Cover of a vacuum gripper that works beside people. Datum: centre of the suction plate's top, z up, mm.
- Stands on six ears of the base, top at z 10, with M4 screws from below at (0/±122, ±68.5). It goes on from above over the base, 286 x 126, 147 over its ears.
- Clears a valve unit, x 18 to 44, y -46 to 4, z 79, and three silencers Ø19 reaching x 143 at z 21.
- Lets through a tube Ø34 at x -53, turrets Ø22 at (-100.5, 0) to z 49 and (-54, 46) to z 51, and a switch face 56 x 16 at (-73, -71.4, 28.3), leaning 22°.
- On top: a cover Ø60 at x 50, z 90, four M3 on 53. A label 36 x 23 on the high end.
- Foam padding, 4 thick, is glued on; with it, stay inside 400 x 200.
- Some 600 l/min of exhaust air must escape.
- 150 N knocks. 200 a year; printer's room 300 x 165 x 165.

People touch this part, so it is one smooth hump without edges, low over the tube and high over the valves. Such a double curve at 200 a year does not pay for a mould, so it is sintered PA12 with a 2 mm wall. The wall is thicker behind the label, the switch and the cover's seat.

At 326 x 156 mm it is too long for the printer. The last 16 mm of the low end are left off, to be bonded on as a cap against a step. Tilted by 24.6 degrees, the rest nests in 291 x 160 x 156 mm. The open underside lets the powder out.

Six bosses with M4 inserts stand on the base's ears. The holes for tube and turrets have play all round, because nothing is fastened there. The switch window widens outward at 30 degrees, so fingers reach the keys.

Exhaust leaves through some sixty holes of 2.5 mm in the flanks and deck, too small for a finger.

The part in CadQuery (millimetres):

```python
"""Housing. Its own frame is that of the powder bed, in which it lies aslant.

Until it is tilted at the end, z counts from the face of the suction foam, 23.16 mm below the brief's datum.
"""

import math
import cadquery as cq

LENGTH, WIDTH, HEIGHT = 334, 164, 131.4
END_BOW, CORNER = 204, 28  # radii of the bumper's bowed ends and of its corners; the bumper is the band of foam padding round the foot
INSERT_L = {3: 5, 4: 6, 5: 8}
INSERT_ROOM = 2
FLOAT = 1  # lengthwise play each way wherever sintered lengths meet: they stray by 0.3%
FOAM_T = 20
FILM_T = 0.25
PLATE_L = 306
PLATE_T = 2.66
PLATE_Z = FOAM_T + 2 * FILM_T
BASE_L, BASE_W, BASE_R, BASE_T = 286, 126, 10, 10
BASE_Z = PLATE_Z + PLATE_T
FLOOR_Z = BASE_Z + BASE_T
BOSS_D = 10.5
EARS = (-122, 0, 122)
EAR_Y = 68.5
EAR_SPAN = 147
EAR_W = 12
HOUSING_SCREWS = [(x, way * EAR_Y) for way in (-1, 1) for x in EARS]
WALL, LEDGE_T, LEDGE_PLAY = 2, 2.5, 0.6
RIM_Z = BASE_Z + 0.4  # the housing stands clear of the suction plate
NESTING_ANGLE, CAP_X, CAP_W, CAP_STEP, CAP_GLUE = 24.6, -147, 124, 38.3, 0.15
CAP_WINDOW, CAP_WINDOW_Z = (106, 22, 6), 42  # lets the powder out
PAD_T = 4
DOME_Z, DOME_INSET, SKIRT_TOP = 37, PAD_T + 0.4, 38
CROWN = [(-157, 54), (-135, 66), (-100, 72.5), (-60, 77.5), (-30, 85.5), (0, 104), (30, 114), (60, 114.5), (95, 110), (125, 97.5), (150, 71)]  # x, z on the centre line
FULLNESS = [(-170, 4), (-150, 3.8), (-100, 2.8), (100, 2.8), (170, 3)]  # x, power of the cross-section: 2 is an ellipse
HUMP_VENTS = [(x, z) for x in (35.5, 51.5) for z in (86, 93.3, 99.8, 105, 109)] + [(43.5, z) for z in (89.7, 96.7, 102.6, 107.3)]
CORNER_VENTS = [(133.7, 66), (136, 58), (137.5, 50), (139, 70), (141.6, 63), (144, 55), (145, 47), (145.5, 66.6), (148.3, 59), (150, 51)]  # x, z
DECK_VENTS = [(-63, 64), (-63, 55), (-63, 46), (-54.5, 62), (-54.5, 53), (-54.5, 44), (-46, 66.5), (-46, 59.5), (-46, 51)]  # x, y
VENT_D = 2.5  # the far side's vents mirror the near side's, less five where a turret stands
DIMPLES, DIMPLE_R, DIMPLE_DEPTH = [(126.5, 63.5), (-141, 56)], 11, 1.6
LABEL_AT, LABEL_TURN, LABEL_LEAN = (150.5, -36, 59.5), -12, 24
LABEL_L, LABEL_H = 36, 23
CREST_X = 50
CREST_Z = 113
CREST_D = 60
CREST_PCD, CREST_RIM_D = 53, 63
CREST_BORE = 40  # the opening under the cover
SOCKET_AT = (-100.5, 0, 72.5)
PANEL_T = 4
UNION_AT = (-54, 46, 74)
UNION_D = 14
TURRET_D, TURRET_PLAY = 22, 0.8  # socket and union stand on turrets that rise through the deck
SWITCH_AT, SWITCH_LEAN = (-73, -71.4, 51.5), 22
SWITCH_L, SWITCH_H = 56, 16
SWITCH_PLAY, BEVEL_FROM, BEVEL = 0.5, 0.8, 6  # its window widens outward at 30 degrees
SWITCH_NOSE = 8
LUG_W = 9
FLANGE_X = -53
TUBE_D = 34
SWITCH = cq.Location(SWITCH_AT) * cq.Location((0, 0, 0), (1, 0, 0), 90 - SWITCH_LEAN)
LABEL = (
    cq.Location(LABEL_AT)
    * cq.Location((0, 0, 0), (0, 0, 1), 90 + LABEL_TURN)
    * cq.Location((0, 0, 0), (1, 0, 0), 90 - LABEL_LEAN)
)


def bolt_circle(pcd):
    return [(pcd / 2 * math.cos(math.radians(a)), pcd / 2 * math.sin(math.radians(a))) for a in (45, 135, 225, 315)]


def insert_holes(start, points, size, way):
    depth = INSERT_L[size] + INSERT_ROOM
    return cq.Workplane(origin=start).pushPoints(points).circle((size + 1) / 2).extrude(way * depth)


def rounded(length, width, radius):
    return cq.Sketch().rect(length, width).vertices().fillet(radius)


BOW_X, CORNER_Y = LENGTH / 2 - END_BOW, WIDTH / 2 - CORNER
BOW_ANGLE = math.degrees(math.asin(CORNER_Y / (END_BOW - CORNER)))
CORNER_X = BOW_X + (END_BOW - CORNER) * math.cos(math.radians(BOW_ANGLE))


def plan(inset, z):
    """The outline from above, so far inside the bumper's."""
    r = CORNER - inset
    side = CORNER_Y + r
    end_x = CORNER_X + r * math.cos(math.radians(BOW_ANGLE))
    end_y = CORNER_Y + r * math.sin(math.radians(BOW_ANGLE))
    return (
        cq.Workplane(origin=(0, 0, z))
        .moveTo(-CORNER_X, side)
        .lineTo(CORNER_X, side)
        .tangentArcPoint((end_x, end_y), relative=False)
        .tangentArcPoint((end_x, -end_y), relative=False)
        .tangentArcPoint((CORNER_X, -side), relative=False)
        .lineTo(-CORNER_X, -side)
        .tangentArcPoint((-end_x, -end_y), relative=False)
        .tangentArcPoint((-end_x, end_y), relative=False)
        .tangentArcPoint((-CORNER_X, side), relative=False)
        .close()
    )


def half_width(x, inset):
    x, r = abs(x), CORNER - inset
    if x <= CORNER_X + r * math.cos(math.radians(BOW_ANGLE)):
        return CORNER_Y + math.sqrt(r**2 - max(x - CORNER_X, 0) ** 2)
    return math.sqrt(max((END_BOW - inset) ** 2 - (x - BOW_X) ** 2, 0))


def spaced(points, count):
    """Even steps along a line of points."""
    run = [0]
    for a, b in zip(points, points[1:]):
        run.append(run[-1] + (b - a).Length)
    between, i = [], 0
    for k in range(1, count):
        s = run[-1] * k / count
        while run[i + 1] <= s:
            i += 1
        between.append(points[i] + (points[i + 1] - points[i]) * ((s - run[i]) / (run[i + 1] - run[i])))
    return [points[0], *between, points[-1]]


def arch(x, half, top):
    """The cross-section at x: upright at the bumper, full at the shoulders."""
    k = sum(row[0] <= x for row in FULLNESS)
    (x0, n0), (x1, n1) = FULLNESS[k - 1 : k + 1]
    t = (x - x0) / (x1 - x0)
    power, fine = n0 + (n1 - n0) * t * t * (3 - 2 * t), []
    for degrees in range(181):
        c, s = math.cos(math.radians(degrees)), math.sin(math.radians(degrees))
        r = (abs(c) ** power + s**power) ** (-1 / power)
        fine.append(cq.Vector(x, half * r * c, DOME_Z + (top - DOME_Z) * r * s))
    return spaced(fine, 40)


def dome(depth=0.0):
    """The humped body above the bumper, so deep under its skin."""
    tip = LENGTH / 2 - DOME_INSET
    through = [cq.Vector(x, 0, z) for x, z in [(-tip, DOME_Z), *CROWN, (tip, DOME_Z)]]
    crown = cq.Edge.makeSpline(through, tangents=[cq.Vector(0, 0, 1), cq.Vector(0, 0, -1)], scale=False)
    rows = []
    for k in range(5, 996):
        p = crown.positionAt(k / 1000) + cq.Vector(0, 1, 0).cross(crown.tangentAt(k / 1000)) * depth
        rows.append(cq.Vector(p.x, half_width(p.x, DOME_INSET + depth), p.z))
    top = cq.Face.makeSplineApprox([arch(*row.toTuple()) for row in spaced(rows, 80)], tol=0.04, minDeg=3, maxDeg=3)
    edges = sorted(top.Edges(), key=lambda edge: edge.Length())
    tips, feet = edges[:2], edges[2:]
    chords = [cq.Edge.makeLine(edge.startPoint(), edge.endPoint()) for edge in tips]
    loops = [[*feet, *chords], *zip(tips, chords)]
    flats = [cq.Face.makeFromWires(cq.Wire.assembleEdges(loop)) for loop in loops]
    return cq.Solid.makeSolid(cq.Shell.makeShell([top, *flats]))


def skirt(depth, bottom, top):
    """The upright part behind the bumper; its ends are bevelled down to the suction plate"""
    low = PLATE_L / 2 - math.sqrt(2) * depth + bottom - RIM_Z
    high = low + top - bottom
    bevelled = (
        cq.Workplane("XZ", origin=(0, WIDTH, 0))
        .polyline([(-low, bottom), (low, bottom), (high, top), (-high, top)])
        .close()
        .extrude(2 * WIDTH)
    )
    return plan(PAD_T + depth, bottom).extrude(top - bottom).intersect(bevelled)


body = dome()
skin = max(body.Faces(), key=lambda face: face.Area())


def on_skin(start, way):
    """Where a ray from inside meets the skin, with z square to it."""
    start, way = cq.Vector(*start), cq.Vector(*way)
    inside = cq.Edge.makeLine(start, start + way * WIDTH).intersect(body)
    point = max((vertex.Center() for vertex in inside.Vertices()), key=lambda hit: hit.dot(way))
    return cq.Plane(point, normal=skin.normalAt(point)).location


def vents():
    sides = [on_skin((x, 0, z), (0, way, 0)) for x, z in HUMP_VENTS + CORNER_VENTS for way in (-1, 1)]
    deck = [(x, way * y) for x, y in DECK_VENTS for way in (-1, 1)]
    return sides + [on_skin((*at, DOME_Z), (0, 0, 1)) for at in deck if math.dist(at, UNION_AT[:2]) > UNION_D + 1]


def cap_zone(x, grown=0.0):
    """What lies beyond x at the low end: all of the skirt, and the middle of the dome. The step locates the cap."""
    middle = (x - CORNER / 2, 0, 0)
    return (
        cq.Workplane(origin=middle)
        .box(CORNER, 2 * WIDTH, 2 * (CAP_STEP + grown))
        .union(cq.Workplane(origin=middle).box(CORNER, CAP_W + 2 * grown, 2 * HEIGHT))
    )


dimples = [on_skin((x, way * y, DOME_Z), (0, 0, 1)) for x, y in DIMPLES for way in (-1, 1)]


def dimple_balls(radius):
    ball = (
        cq.Workplane()
        .sphere(radius)
        .rotate((0, 0, 0), (0, 1, 0), -90)
        .translate((0, 0, DIMPLE_R - DIMPLE_DEPTH))
        .val()
    )
    return cq.Compound.makeCompound([ball.moved(place) for place in dimples])


def room():
    # the wall is thickened behind each recess and seat
    behind_switch = cq.Workplane(cq.Plane(SWITCH * cq.Location((0, 3, -3)))).box(
        SWITCH_L + 10, SWITCH_H + 3, 30, centered=(True, True, False)
    )
    behind_label = cq.Workplane(cq.Plane(LABEL * cq.Location((0, 0, -WALL)))).box(
        LABEL_L + 6, LABEL_H + 6, 20, centered=(True, True, False)
    )
    under_crest = cq.Workplane(origin=(CREST_X, 0, CREST_Z - 9)).circle(CREST_D / 2 + 2).extrude(20)
    bosses = (  # screw bosses that stand on the base's ears
        cq.Workplane(origin=(0, 0, FLOOR_Z))
        .pushPoints([(x, math.copysign(WIDTH / 2, y)) for x, y in HOUSING_SCREWS])
        .slot2D(WIDTH - 2 * EAR_Y + BOSS_D, BOSS_D, 90)
        .extrude(BASE_T)
    )
    lands = cap_zone(CAP_X + WALL, WALL).cut(cap_zone(CAP_X - WALL, -WALL))  # both lands of the cap's bond
    return (
        cq.Workplane(obj=dome(WALL))
        .union(skirt(WALL, RIM_Z + LEDGE_T, DOME_Z + 0.5))
        .cut(behind_switch)
        .cut(behind_label)
        .cut(dimple_balls(DIMPLE_R + WALL))
        .cut(under_crest)
        .cut(bosses)
        .cut(lands)
    )


def shell():
    """The housing with its end cap. It is only a guard: no lead or hose ends on it."""
    window = (SWITCH_L + 2 * SWITCH_PLAY, SWITCH_H + 2 * SWITCH_PLAY)
    crest = (CREST_X, 0, CREST_Z)
    housing = (
        cq.Workplane(obj=body)
        .union(skirt(0, RIM_Z, SKIRT_TOP))
        .union(cq.Workplane(origin=crest).circle(CREST_RIM_D / 2).extrude(-4))  # the rim under the crest cover
        .cut(room())
    )

    # the ledge passes round the base, its ears and the switch
    switch_gap = 2 * (SWITCH_AT[0] - EARS[0]) - LUG_W
    ledge = (
        cq.Workplane(origin=(0, 0, RIM_Z))
        .placeSketch(rounded(BASE_L + 2 * FLOAT + LEDGE_PLAY, BASE_W + 2 * LEDGE_PLAY, BASE_R))
        .extrude(LEDGE_T)
        .union(
            cq.Workplane(origin=(0, 0, RIM_Z))
            .pushPoints([(x, 0) for x in EARS])
            .rect(EAR_W + 2 * FLOAT, EAR_SPAN + 2 * LEDGE_PLAY)
            .extrude(LEDGE_T)
        )
        .union(
            cq.Workplane(origin=(EARS[0], PAD_T + WALL + 0.2 - WIDTH / 2, RIM_Z)).box(
                switch_gap, CORNER, LEDGE_T, centered=False
            )
        )
    )
    housing = housing.cut(ledge)

    cap_window = (
        cq.Workplane("YZ", origin=(CAP_X - WALL, 0, CAP_WINDOW_Z))
        .placeSketch(rounded(*CAP_WINDOW))
        .extrude(2 * WALL)
    )
    housing = housing.cut(cap_window)

    housing = (
        housing.cut(cq.Workplane(origin=crest).circle(CREST_D / 2 + 0.5).extrude(10))
        .cut(cq.Workplane(origin=crest).circle(CREST_BORE / 2).extrude(-12))
        .cut(insert_holes(crest, bolt_circle(CREST_PCD), 3, -1))
        .cut(cq.Workplane(origin=(FLANGE_X, 0, SKIRT_TOP)).circle(TUBE_D / 2 + 0.5).extrude(HEIGHT))
    )
    for at in (SOCKET_AT, UNION_AT):
        turret_hole = (
            cq.Workplane(origin=at)
            .workplane(offset=2 * PANEL_T)
            .circle(TURRET_D / 2 + TURRET_PLAY)
            .extrude(-4 * PANEL_T)
        )
        housing = housing.cut(turret_hole)

    flare = BEVEL * math.tan(math.radians(30))
    switch_window = (
        cq.Workplane(cq.Plane(SWITCH * cq.Location((0, 0, -SWITCH_NOSE))))
        .placeSketch(rounded(*window, 1.5))
        .extrude(2 * SWITCH_NOSE)
    )
    switch_bevel = (
        cq.Workplane(cq.Plane(SWITCH * cq.Location((0, 0, BEVEL_FROM))))
        .placeSketch(
            rounded(*window, 1.5),
            rounded(*(size + 2 * flare for size in window), 1.5 + flare).moved(cq.Location((0, 0, BEVEL))),
        )
        .loft(ruled=True)
    )
    label_seat = cq.Workplane(cq.Plane(LABEL)).placeSketch(rounded(LABEL_L + 1, LABEL_H + 1, 1.5)).extrude(10)
    vent = cq.Solid.makeCylinder(VENT_D / 2, 4 * WALL, cq.Vector(0, 0, 2 * WALL), cq.Vector(0, 0, -1))
    return (
        housing.cut(switch_window)
        .cut(switch_bevel)
        .cut(label_seat)
        .cut(dimple_balls(DIMPLE_R))
        .cut(cq.Compound.makeCompound([vent.moved(place) for place in vents()]))
        .cut(insert_holes((0, 0, FLOOR_Z), HOUSING_SCREWS, 4, 1))
    )


housing = shell().cut(cap_zone(CAP_X, CAP_GLUE))

result = housing.rotate((0, 0, 0), (0, 1, 0), NESTING_ANGLE)
```
